Needed: the lower rear shell of a reception robot's torso, 20 a year, for indoor use. Datum: robot's middle at floor level; x back, y right, z up, in mm.
- Outside: half width 126 at z 704, 167 at 800, 177 at 900; back at x 77, 112, 143.
- Front shell: meets it at x 0. Its pegs, 5 in diameter and 11 long, point back at y ±149, z 755; ±165, 830; ±171, 900. From z 716 up its lip, 2.5 thick and 4 under the outside, reaches back to x 8, cut away 11.2 in diameter round each peg.
- Upper rear shell: meets it at z 925 and slides on from behind. Its slots, 6.2 x 5.3, open forward at x 20, y ±170.5, z 941.
- Rear tray: face at x 55, M4 nuts at y ±74, z 815.
- Frame posts: 20 square, at x 42, y ±58; they rise through its floor.
- Service hatch: y ±95, from z 800 up; its two lower M4 screws at y ±84, z 815 seat at x 100.
- Emergency stop button: 22 mm thread, 30 mm head, at y 0, z 755, struck by hand.
- Switch lamp's lead: 2.5 in diameter, hangs behind the shell in a loop from the hatch, at z 905, down to the stop button.
- Shells differ by up to 1 mm over their width.

A curved shell with this many seats, 20 times a year, suits PA12 powder printing; it stands on its side in the build and is painted afterwards. The wall is 3.5 mm.

Six sockets in 10 mm bosses receive the front shell's pegs. The top pair are slots, 6.2 mm across the torso but 5.3 high, so they set the level and leave 0.6 mm a side for scatter in width. The lower four are plain 6.2 mm holes, because a second pair of level stops would fight the first. Each has a lead-in.

At the waist a lip lies behind the upper shell, and two pegs on lugs point backward for it. Two screws reach the tray's nuts through the hatch opening, and the hatch later covers them. Beside them sit M4 inserts for the hatch, which has 0.4 mm of gap.

The stop button stands on a 4 mm seat in a 44 mm recess. Its head still projects, so a palm can strike it. But the lamp's lead hangs across the head and can catch the hand: before the robot is built, its loop must go. The lead already passes through the switch's housing on the hatch, so the harness's designer is asked to end it there at the lamp, with none of it hanging below z 905. The two 5 mm holes under the housing, by which the loop leaves and returns, then go too. The shell doesn't hold the lead, and needs no change for this.

The part in build123d (millimetres):

```python
"""Lower back."""

import math
from functools import cache
from build123d import *

SHOULDER_Z = 1050
FOREARM = 195
PAN_RANGE = (-60, 60)
OVERRUN = 3
WALL, SEAM = 3, 0.2  # printed wall; half the gap at a seam
BOSS = 12
SHOE_ROWS = ((120, -152, 76, 62, 2.6), (135, -148, 73, 61, 2.6), (153, -130, 63, 59, 2.5), (168, -92, 49, 57, 2.3))
SHIN_ROWS = ((150, -76, 40, 49, 2.3), (250, -78, 46, 53, 2.3), (370, -74, 55, 58, 2.3), (455, -60, 54, 56, 2.3))
PELVIS_ROWS = ((583, -88, 66, 34, 4), (592, -100, 74, 48, 4), (640, -108, 78, 78, 4.5), (692, -108, 74, 109, 4.5))
TORSO_ROWS = ((693, -108, 64, 100, 3.4), (704, -124, 77, 126, 3.4), (735, -133, 90, 148, 3.5), (800, -138, 112, 167, 3.6),
              (900, -138, 143, 177, 3.8), (980, -134, 151, 178, 3.8), (1075, -122, 148, 177, 3.8), (1108, -105, 132, 175, 3.8),
              (1126, -76, 108, 167, 3.6), (1135, -48, 78, 140, 3.2), (1138, -30, 50, 90, 2.6))
COLLAR_ROWS = ((1100, -100, 114, 128, 2.1), (1122, -92, 109, 122, 2.1), (1138, -84, 98, 105, 2), (1149, -78, 83, 84, 2), (1158, -73, 73, 73, 2))
FOREARM_ROWS = ((-FOREARM, -42, 42, 46, 2.6), (-188, -48, 48, 52, 2.6), (-120, -54, 54, 57, 2.6), (-43, -58, 58, 60, 2.6), (-35, -53, 53, 55, 2.6))
PLATE_T = 8
BEAM_Z = 1096
POST = 20
POSTS = (42, 58)
TRAY_T, TRAY_X = 3, POSTS[0] + POST / 2
WAIST_SEAM, TORSO_WALL, GROOVE, COLLAR_RING = 925, WALL + 0.5, 1, 1141  # a groove runs round each shoulder boss, and round the collar
LAP, LAP_T, LAP_PLAY, LAP_Z = 8, 2.5, 0.5, (716, 968)  # the front shells' lips lie behind the back ones, and the lower shells' behind the upper ones
WAIST_RIB, WAIST_RIB_Z, TRAY_HALF = 16, 12, 165  # a rib on each side of the waist seam; those in front bear on the tray's edges
SEAM_PEGS, PEG_D, PEG_LENGTH, PEG_BOSS = {-1: ((149, 755), (165, 830), (171, 900)), 1: ((171, 955),)}, 5, 11, (10, 14)  # across the side seams, below and above the waist
WAIST_PEG, WAIST_LUG = (170.5, 941), (20, 946)  # y and z of the pegs across the waist seam; x and top of their lugs on the lower shells
PEG_HOLE, PEG_SLOT, PEG_LEAD = 6.2, 5.3, 0.4  # the pegs' sockets: width across the torso, height where they are slots, and lead-in
BOSS_Y, BOSS_R = 186, 77
TOP_SCREWS, TOP_RECESS = (25, 142), 22
CHEST_SCREWS, BELLY_SCREWS = ((156, 945),), ((156, 897), (100, 760))
HATCH_HALF, HATCH_Z, HATCH_SCREW_Y, BACK_SCREW_Y = 95, (800, 1000), 84, 74
LUGS = ((815, 100), (985, 134))  # height and face of the lugs behind the hatch
STOP_Z = 755
STOP_X = 90
PANEL_HOLE = 22.3
LEAD_HOLE = (80, 48)
LEAD_BORE = 5
SCREEN_AT, SCREEN_LEAN, BEZEL, BEZEL_R, BEZEL_T = (-155, 0, 987), 18, (143, 111), 24, 12
HUB_D = 48
COLLAR_HOLE = 45
PAN_LUG = (41, 56)
PAN_LUG_HALF = 6
X, Y, Z = Vector(1, 0, 0), Vector(0, 1, 0), Vector(0, 0, 1)
CUT, KEEP = Mode.SUBTRACT, Mode.INTERSECT
BOTH = (-1, 1)
FAR = 400
CLEAR = {2.5: 2.9, 3: 3.4, 4: 4.5, 5: 5.5, 6: 6.6, 8: 9}


def aim(point, way, across=None):
    """The place whose z points along way."""
    return Plane(point, x_dir=across, z_dir=way).location


def polar(radius, *angles):
    return [(radius * math.cos(math.radians(a)), radius * math.sin(math.radians(a))) for a in angles]


def four(a, b):
    return [(i * a, j * b) for i in BOTH for j in BOTH]


def at(axis, level, spots):
    """Points of a plane across an axis; spots are (y, z), (x, z) or (x, y)."""
    return [Vector(*{"x": (level, a, b), "y": (a, level, b), "z": (a, b, level)}[axis]) for a, b in spots]


def outline(*corners):
    """A face from its corners (a, b), or (a, b, radius) where one is rounded."""
    points, arcs = [Vector(*c[:2]) for c in corners], []
    for k, corner in enumerate(corners):
        p, r = points[k], corner[2] if len(corner) > 2 else 0
        u, v = (points[k - 1] - p).normalized(), (points[(k + 1) % len(points)] - p).normalized()
        half = math.radians(u.get_angle(v)) / 2
        arcs.append((p + u * r / math.tan(half), p + (u + v).normalized() * r * (1 / math.sin(half) - 1), p + v * r / math.tan(half)) if r else (p,))
    edges = []
    for arc, following in zip(arcs, arcs[1:] + arcs[:1]):
        edges += [Edge.make_three_point_arc(*arc)] if len(arc) > 1 else []
        edges += [Edge.make_line(arc[-1], following[0])] if (arc[-1] - following[0]).length > 1e-6 else []
    return Face(Wire(edges))


def oblong(a0, a1, b0, b1, r=0):
    return outline((a0, b0, r), (a1, b0, r), (a1, b1, r), (a0, b1, r))


def slab(axis, start, end, *faces, mode=Mode.ADD):
    """Extrudes a sketch along an axis."""
    plane = {"x": Plane.YZ.offset(start), "y": Plane.XZ.offset(-start), "z": Plane.XY.offset(start)}[axis]
    with BuildSketch(plane) as sketch:
        add(faces)
    extrude(sketch.sketch, abs(end - start), dir={"x": X, "y": Y, "z": Z}[axis] * math.copysign(1, end - start), mode=mode)


def block(x0, x1, y0, y1, z0, z1, mode=Mode.ADD):
    with Locations(((x0 + x1) / 2, (y0 + y1) / 2, (z0 + z1) / 2)):
        Box(abs(x1 - x0), abs(y1 - y0), abs(z1 - z0), mode=mode)


def rods(d, points, way, length, mode=Mode.ADD):
    with Locations(*[aim(p, way) for p in points]):
        Cylinder(d / 2, length, align=(Align.CENTER, Align.CENTER, Align.MIN), mode=mode)


def holes(d, points, way, depth=FAR):
    rods(d, points, way, depth, CUT)


def spun(*profile):
    """A solid of revolution about z from its corners (radius, z)."""
    return Solid.revolve(Plane.XZ * outline(*profile), 360, Axis.Z)


def turned(*profile, place=Location(), mode=Mode.ADD):
    """Revolves a sketch of corners (radius, height) about the z of a place."""
    with BuildSketch(Plane(place * Plane.XZ.location)) as sketch:
        add(outline(*profile))
    revolve(sketch.sketch, Axis(place), mode=mode)


def section(h, a0, a1, b0, b1, below, above):
    """A closed curve at height h; below and above say how full it is: 2 an ellipse, 4 nearly square."""
    points = []
    for c, s in polar(1, *(360 * k / 32 for k in range(32))):
        n = above if s > 0 else below
        r = (abs(c) ** n + abs(s) ** n) ** (-1 / n)
        points.append(Vector((a0 + a1 + (a1 - a0) * r * c) / 2, (b0 + b1 + (b1 - b0) * r * s) / 2, h))
    return Wire([Edge.make_spline(points[3:] + points[:3], periodic=True, parameters=list(range(33)))])


def even(rows, count):
    """Rows at even steps, on curves that pass through the given ones and never overshoot them."""
    steps = [math.hypot(b[0] - a[0], max(abs(v - u) for u, v in zip(a[1:5], b[1:5]))) for a, b in zip(rows, rows[1:])]
    rates = [[(v - u) / h for u, v in zip(a, b)] for a, b, h in zip(rows, rows[1:], steps)]
    slopes = [rates[0], *([2 * p * q / (p + q) if p * q > 0 else 0 for p, q in zip(a, b)] for a, b in zip(rates, rates[1:])), rates[-1]]
    for i in range(count):
        s, k = i * sum(steps) / (count - 1), 0
        while k < len(steps) - 1 and s > steps[k]:
            s, k = s - steps[k], k + 1
        t, h = s / steps[k], steps[k]
        yield [(1 + 2 * t) * (1 - t) ** 2 * a + t * (1 - t) ** 2 * h * p + t * t * (3 - 2 * t) * b + t * t * (t - 1) * h * q
               for a, b, p, q in zip(rows[k], rows[k + 1], slopes[k], slopes[k + 1])]


@cache
def skin(rows, inset=0, ends=(1, 1), count=16, across=False):
    """A smooth loft through rows, up z or across along y. inset gives the room inside a wall; ends scales it at the two ends, where 0 is open."""
    rows = [(*r[:5], *(r[5] if isinstance(r[5], tuple) else (r[5], r[5]))) for r in rows]
    h0, h1 = rows[0][0], rows[-1][0]
    g0, g1 = h0 + (inset * ends[0] if ends[0] else -0.5), h1 - (inset * ends[1] if ends[1] else -0.5)
    rows = [(g0 + (h - h0) * (g1 - g0) / (h1 - h0), a0 + inset, a1 - inset, b0 + inset, b1 - inset, *n) for h, a0, a1, b0, b1, *n in rows]
    return Solid.make_loft([(Plane.XZ if across else Plane.XY) * section(*r) for r in even(rows, count)])


def centred(*rows):
    """Rows (z, x0, x1, half width, fullness), alike on both sides."""
    return tuple((z, x0, x1, -w, w, n) for z, x0, x1, w, n in rows)


def keep(axis, level, side):
    """Keeps what lies on one side of a seam."""
    limits = {a: (-4 * FAR, 4 * FAR) for a in "xyz"} | {axis: (level + side * SEAM, side * 4 * FAR)}
    block(*limits["x"], *limits["y"], *limits["z"], KEEP)


def pair(a, b):
    return [(-a, b), (a, b)]


def disc(d, a=0, b=0):
    return Pos(a, b) * Face(Wire.make_circle(d / 2))


def swept(radius, half, a0, a1):
    """The notch in which a lug 2 x half wide swings from the angle a0 to a1."""
    ends = [[Vector(r, side * half).rotate(Axis.Z, a) for r in (0, FAR)][::-side] for side, a in ((-1, a0), (1, a1))]
    return (disc(2 * radius) & outline(*[(p.X, p.Y) for p in ends[0]], *polar(FAR, (a0 + a1) / 2), *[(p.X, p.Y) for p in ends[1]])).face()


SHOE, SHIN, PELVIS, TORSO, COLLAR, FORE = (centred(*rows) for rows in (SHOE_ROWS, SHIN_ROWS, PELVIS_ROWS, TORSO_ROWS, COLLAR_ROWS, FOREARM_ROWS))
FRONT_SHELL_SCREWS = [p for spot in CHEST_SCREWS + BELLY_SCREWS for p in pair(*spot)]
BACK_SCREWS = [p for z, _ in LUGS for p in pair(BACK_SCREW_Y, z)]
SCREEN = Pos(*SCREEN_AT) * Rot(0, SCREEN_LEAN, 0)  # x into the screen, z up its face
LEAN_COS = math.cos(math.radians(SCREEN_LEAN))


def on_screen(depth, y, up):
    return (SCREEN * Pos(depth, y, up)).position


def screen_shadow(more, above=0):
    """The bezel's back edge as seen from straight ahead."""
    z, half = on_screen(BEZEL_T, 0, 0).Z, BEZEL[1] * LEAN_COS + more
    return oblong(-BEZEL[0] - more, BEZEL[0] + more, z - half, z + half + above, BEZEL_R + more)


def hatch_outline(more):
    return oblong(-HATCH_HALF - more, HATCH_HALF + more, HATCH_Z[0] - more, HATCH_Z[1] + more, 12 + more)


def insert_holes(d, points, way, length):
    """Seats of heat-set inserts, 2 deeper than these."""
    holes(d + 1, points, way, length + 2)


def shoulder_bosses(more=0):
    for s in BOTH:
        turned((0, 140), (BOSS_R + more + 2, 140), (BOSS_R + more, BOSS_Y, 3), (0, BOSS_Y), place=aim((0, 0, SHOULDER_Z), Y * s))


@cache
def torso():
    top = BEAM_Z + PLATE_T
    with BuildPart() as shell:
        add(skin(TORSO, count=30))
        with BuildPart(mode=CUT):
            shoulder_bosses(GROOVE)
            add(skin(TORSO, GROOVE, count=30), mode=CUT)
        shoulder_bosses()
        add(skin(COLLAR, count=8))
        with BuildPart(mode=CUT):
            block(-FAR, FAR, -FAR, FAR, COLLAR_RING, COLLAR_RING + GROOVE)
            add(skin(COLLAR, GROOVE, count=8), mode=CUT)
        with BuildPart(mode=CUT):
            add(skin(TORSO, TORSO_WALL, count=30))
            add(skin(COLLAR, TORSO_WALL, count=8))
            rods(2 * (BOSS_R - WALL - 1), [(0, WALL - BOSS_Y, SHOULDER_Z)], Y, 2 * (BOSS_Y - WALL))
            holes(TOP_RECESS + 5, at("z", top, four(*TOP_SCREWS)), Z)
            holes(BOSS, at("x", -TRAY_X - TRAY_T, FRONT_SHELL_SCREWS), -X)
            holes(50, [(STOP_X - 4, 0, STOP_Z)], X)
            for z, x in LUGS:
                holes(13, at("x", TRAY_X + TRAY_T, pair(BACK_SCREW_Y, z)), X, x - TRAY_X - TRAY_T - 1)
                for s in BOTH:
                    block(x - 12, FAR, s * (BACK_SCREW_Y - 8), s * (HATCH_HALF + 8), z - 9, z + 9, CUT)
        slab("x", -FAR, -70, screen_shadow(1.5, 1.5), mode=CUT)
        with BuildPart(mode=CUT):
            slab("x", LUGS[0][1], FAR, hatch_outline(0.4))
            for s in BOTH:
                block(0, LUGS[1][1], s * (BACK_SCREW_Y - 8), s * FAR, LUGS[1][0] - 9, LUGS[1][0] + 9, CUT)
        slab("z", 680, 702, oblong(-60, TRAY_X + 3, -96, 96, 10), mode=CUT)  # posts and cables
        slab("z", 1145, 4 * FAR, disc(2 * COLLAR_HOLE) + swept(PAN_LUG[1] + 2, PAN_LUG_HALF, 180 + PAN_RANGE[0] - OVERRUN, 180 + PAN_RANGE[1] + OVERRUN), mode=CUT)
        holes(HUB_D + 6, [(0, -FAR / 2, SHOULDER_Z)], Y)
        holes(TOP_RECESS, at("z", top + 5, four(*TOP_SCREWS)), Z)
        holes(CLEAR[4], at("z", top, four(*TOP_SCREWS)), Z)
        insert_holes(4, at("x", -TRAY_X - TRAY_T, FRONT_SHELL_SCREWS), -X, 8)
        holes(8.5, at("x", TRAY_X + TRAY_T + 5, BACK_SCREWS), X)
        holes(CLEAR[4], at("x", TRAY_X, BACK_SCREWS), X)
        for z, x in LUGS:
            insert_holes(4, at("x", x, pair(HATCH_SCREW_Y, z)), -X, 8)
        holes(44, [(STOP_X, 0, STOP_Z)], X)
        holes(PANEL_HOLE, [(STOP_X - 5, 0, STOP_Z)], X)
        holes(LEAD_BORE, at("z", 1115, [LEAD_HOLE]), Z)
    return shell.part


def lining(outer, inner, x, y, z):
    """Adds what lies between two depths under the torso's skin, within the limits x and z, on both sides beyond y."""
    with BuildPart() as strip:
        for s in BOTH:
            block(*x, s * y, s * FAR, *z)
        add(skin(TORSO, outer, count=30), mode=KEEP)
        add(skin(TORSO, inner, count=30), mode=CUT)
    add(strip.part)


def seam_pegs(points, way):
    r = PEG_D / 2
    add([aim(p, way) * spun((0, 0), (r, 0), (r, PEG_LENGTH - 5), (r - 1.2, PEG_LENGTH), (0, PEG_LENGTH)) for p in points])


def seam_sockets(points, way):
    """A seam's top pair are slots across the torso, which keep its two shells level; those below are clearance holes."""
    top = max(p.Z for p in points)
    rods(PEG_BOSS[0], points, way, PEG_BOSS[1])
    for p in points:
        for more, depth, taper in ((0, PEG_LENGTH, 0), (2 * PEG_LEAD, 2 * PEG_LEAD, 30)):  # the bore, then its lead-in
            with BuildSketch(Plane(aim(p, way, Y))) as socket:
                if p.Z == top:
                    SlotOverall(PEG_HOLE + more, PEG_SLOT + more)
                else:
                    Circle((PEG_HOLE + more) / 2)
            extrude(socket.sketch, depth, taper=taper, mode=CUT)


back = 1
upper = -1

lip, inner, (lug_x, lug_top) = TORSO_WALL + LAP_PLAY, TORSO_WALL + LAP_PLAY + LAP_T, WAIST_LUG
opening, rib = HATCH_HALF + 2 if back > 0 else BEZEL[0] + 3, WAIST_SEAM + upper * WAIST_RIB_Z
start = LAP + LAP_PLAY if back > 0 else -SEAM
side_pegs = at("x", back * SEAM, [p for spot in SEAM_PEGS[upper] for p in pair(*spot)])
waist_pegs = at("x", back * (lug_x + upper * SEAM), pair(*WAIST_PEG))
with BuildPart() as quarter:
    add(torso())
    keep("x", 0, back)
    keep("z", WAIST_SEAM, upper)
    lining(GROOVE, WAIST_RIB, (back * (lug_x + 1) if upper > 0 else start, back * FAR), opening if back > 0 else TRAY_HALF + LAP_PLAY, (rib - WALL / 2, rib + WALL / 2))
    if upper > 0:
        seam_sockets(waist_pegs, X * back)
    else:
        lining(GROOVE, inner, (start, back * FAR), opening, (rib, WAIST_SEAM - SEAM))
        lining(lip, inner, (start if back > 0 else LAP, back * FAR), opening, (WAIST_SEAM - LAP, WAIST_SEAM + LAP))
        lining(lip, WAIST_RIB, (back * (LAP + 1), back * (lug_x - SEAM)), TRAY_HALF + 1, (rib, lug_top))
        seam_pegs(waist_pegs, X * back)
    if back > 0:
        seam_sockets(side_pegs, X)
    else:
        height = (lug_top + 1, LAP_Z[1]) if upper > 0 else (LAP_Z[0], WAIST_SEAM - SEAM)
        lining(GROOVE, inner, (-LAP, -SEAM), POSTS[1], height)
        lining(lip, inner, (-LAP, LAP), POSTS[1], height)
        holes(PEG_BOSS[0] + PEG_HOLE - PEG_D, side_pegs, X, PEG_BOSS[1])
        rods(PEG_BOSS[0], side_pegs, -X, PEG_BOSS[1])
        seam_pegs(side_pegs, X)

result = quarter.part
```
